Two thin skin halves, upper and lower, are bonded together where they meet in the crotch between a drone's arms, and leave a seam and a small opening there. A closure must cover both and keep the halves together, in rain and vibration. With the datum at the middle of the skin's front face, the seam runs sideways through it, and the opening is an oval of 25.6 × 10.6 mm. A metal block lies 10.5 mm behind that face, with two M3 threads 6 mm deep, 8 mm to each side on the seam. The arms leave about 55 mm of width between them. There is no load beyond handling, and 150 are wanted each year.

With no real load and 150 a year, this is a small sintered PA12 piece, left black.

A plate of 40 × 28 mm, 5 mm thick, covers the opening and laps about 9 mm over each skin half. It keeps both from moving forward, but being flat it can't stop them from parting up and down; their bond does that, helped by the sealant under the plate. Its corners are rounded to 8 mm and its outer edge is chamfered 2 mm.

Behind it a 25 × 10 mm oval boss fills the opening with 0.3 mm to spare all round. The boss is 11 mm long, so it lands on the metal block while the plate is still 0.5 mm off the skin. On paper 10.5 mm would do, with boss and plate landing together. Sintering varies by about 0.3 mm, though: a short boss would let the screws press on the thin skin, and a long one would leave a gap for rain. So the plate is bedded in elastic adhesive sealant, about 0.5 mm thick, and between 0.2 and 0.8 mm as the boss varies. The screws clamp solid nylon against metal and can't crush the thin skin. The sealant shuts the gap and ties the halves together: on about 400 mm² of each, even 0.5 MPa holds 200 N. Two 3.4 mm holes, 16 mm apart, run through plate and boss. M3 × 20 screws pass 16 mm of nylon and engage the block by 4 mm, which is 1.3 diameters. Nylon creeps and the clamping force fades, so medium threadlocker keeps the screws from working loose.

CAD program (OpenSCAD, mm):

```openscad
// Fork cap. Closes the crotch of a fork over both lobe halves; z points away from the hull.

$fn = 96;
eps = 0.01;

CLEAR_3 = 3.4; // clearance hole of an M3 screw
WHEELBASE = 1600;
FORK_ANGLE = 64; // between a lobe and each of its arms
ARM_LENGTH = WHEELBASE / 4 / sin(FORK_ANGLE);
FORK_R = WHEELBASE / 2 * cos(30) - ARM_LENGTH * cos(FORK_ANGLE);
LOBE_FRONT = 538; // the front face's distance from the drone's middle
CAP_W = 40;
CAP_H = 28;
CAP_T = 5;
CAP_R = 8;
CAP_CHAMFER = 2;
CAP_BOSS = [25, 10];
CAP_SCREW_Y = 8;
CAP_BED = 0.5; // adhesive sealant between the skin's front face, at z = 0, and the plate
NODE_T = 35;
NODE_SHOULDER = 32;
NODE_FRONT = NODE_SHOULDER * cos(FORK_ANGLE) + NODE_T / 2 * sin(FORK_ANGLE);
CAP_DEPTH = LOBE_FRONT - FORK_R - NODE_FRONT;

module plate() {
    hull()
        for (x = [-1, 1], y = [-1, 1])
            translate([x * (CAP_W / 2 - CAP_R), y * (CAP_H / 2 - CAP_R), 0]) {
                cylinder(r = CAP_R, h = CAP_T - CAP_CHAMFER);
                translate([0, 0, CAP_T - CAP_CHAMFER])
                    cylinder(r1 = CAP_R, r2 = CAP_R - CAP_CHAMFER, h = CAP_CHAMFER);
            }
}

module boss(h) {
    hull()
        for (x = [-1, 1])
            translate([x * (CAP_BOSS[0] - CAP_BOSS[1]) / 2, 0, 0])
                cylinder(d = CAP_BOSS[1], h = h);
}

difference() {
    union() {
        translate([0, 0, CAP_BED])
            plate();
        // it lands on the block before the plate can touch the skin
        translate([0, 0, -CAP_DEPTH])
            boss(CAP_DEPTH + CAP_BED + eps);
    }
    for (x = [-1, 1])
        translate([x * CAP_SCREW_Y, 0, -CAP_DEPTH - 1])
            cylinder(d = CLEAR_3, h = CAP_DEPTH + CAP_BED + CAP_T + 2);
}
```
